- Start button of a floor-cleaning robot: passes a finger's push to a small switch below.
- Datum: top of the circuit board, on the switch's axis; heights upward.
- Switch: plunger top at 4.3 mm, stroke 0.25 mm, 1.6 N.
- Cover panel: glossy polycarbonate, underside at 6.1 mm, top at 7.9 mm. Its opening is 31.5 × 17.5 mm with fully round ends, centred on the switch.
- Clear room under the panel: 38 × 26 mm.
- Must work when pressed at either end, mustn't fall out, and should match the panel's look.
- Household dust and damp fingers. 100,000 a year.

The hard part is a long button on one central switch: pushed at its end, it wants to tip instead of travel.

I mould it in PC, like the panel, so gloss and colour can match. The face is 31 × 17 mm, which leaves 0.25 mm all round, and stands 0.2 mm proud.

A flange 1.5 mm wider all round keeps it captive, 0.3 mm below the panel. When one end is pressed, the far end of the flange rises those 0.3 mm, meets the panel and becomes a fulcrum, so the middle still goes down.

A 3.4 mm stem rests on the plunger. Two feet, 9 mm either side, end 1.05 mm above the board. A straight push uses 0.25 mm and leaves them 0.8 mm clear; only a hard push at one end, which bends the panel or overruns the switch, can land on them. The top edge is rounded by 0.5 mm for the finger.

The push at an end sets the feet's length. With the far end up 0.3 mm and the stem's edge, 1.4 mm off centre, down 0.25 mm, the button slopes 0.55 mm in 18.4 mm, and the pressed end's foot has sunk about 0.5 mm. Feet that end 0.55 mm above the board have only 0.05 mm left: a switch with 0.1 mm more stroke lets the foot land first, and that end is dead. Mine are 0.5 mm shorter and have 0.55 mm left, or 0.4 mm with such a switch.

The model, in FreeCAD:

```python
"""Button. Heights count from the ground under the robot: the top of the circuit board is at z = 66.6. The switch's axis is z, and the button's length lies along y."""

import math
import FreeCAD as App
import Part
from FreeCAD import Vector

DRAFT = 1.0
THIN = 1.8
LEAD_IN = 0.3
SIDES = (1, -1)  # toward the button's two ends
PANEL_Z = 74.5
BUTTON_L = 31
BUTTON_W = 17
BUTTON_TRAVEL, BUTTON_PLAY = 0.25, 0.3  # the switch's stroke, and free play under the panel
FOOT_SPARE = 0.5  # keeps a foot off the board until the switch has tripped, when an end is pressed
BOARD_T = 1.6
BUTTON_BOARD_Z = 65
TACT_H = 4.3  # tactile switch 6 x 6


def tan(degrees):
    return math.tan(math.radians(degrees))


def outline(*points):
    """A closed outline of (x, z), as a face on the XZ plane."""
    corners = [Vector(x, 0, z) for x, z in points]
    return Part.Face(Part.makePolygon(corners + corners[:1]))


def revolved(*profile, angle=360):
    """An outline of (radius, z), turned about z."""
    return outline(*profile).revolve(Vector(0, 0, 0), Vector(0, 0, 1), angle)


def pad(z0, z1, more=0, draft=DRAFT):
    """The button's slot shape from z0 to z1; it narrows by the draft on its way."""
    centre = (BUTTON_L - BUTTON_W) / 2
    r = BUTTON_W / 2 + more
    tip = r - abs(z1 - z0) * tan(draft)
    middle = outline((-r, z0), (r, z0), (tip, z1), (-tip, z1))
    middle = middle.translated(Vector(0, -centre, 0)).extrude(Vector(0, 2 * centre, 0))
    end = revolved((0, z0), (r, z0), (tip, z1), (0, z1), angle=180).translated(Vector(0, centre, 0))
    other_end = end.rotated(Vector(0, 0, 0), Vector(0, 0, 1), 180)
    return middle.multiFuse([end, other_end]).removeSplitter()


def peg(d, z0, z1, draft=0):
    """A round peg with a chamfered tip at z1."""
    tip, edge = d / 2 - abs(z1 - z0) * tan(draft), math.copysign(LEAD_IN, z1 - z0)
    return revolved((0, z0), (d / 2, z0), (tip, z1 - edge), (tip - LEAD_IN, z1), (0, z1))


flange, board_top = PANEL_Z - THIN - BUTTON_PLAY, BUTTON_BOARD_Z + BOARD_T
top = PANEL_Z + 0.2

button = pad(flange, top)
button = button.makeFillet(0.5, [e for e in button.Edges if e.CenterOfMass.z > top - 1e-3])

plate = pad(flange, flange - 1.1, 1.5)
plunger = peg(3.4, flange - 1, board_top + TACT_H)
foot = peg(2.6, flange - 1, board_top + BUTTON_TRAVEL + BUTTON_PLAY + FOOT_SPARE, DRAFT)
feet = [foot.translated(Vector(0, s * 9, 0)) for s in SIDES]  # feet against tilting too far

result = button.multiFuse([plate, plunger] + feet).removeSplitter()
Part.show(result)
```
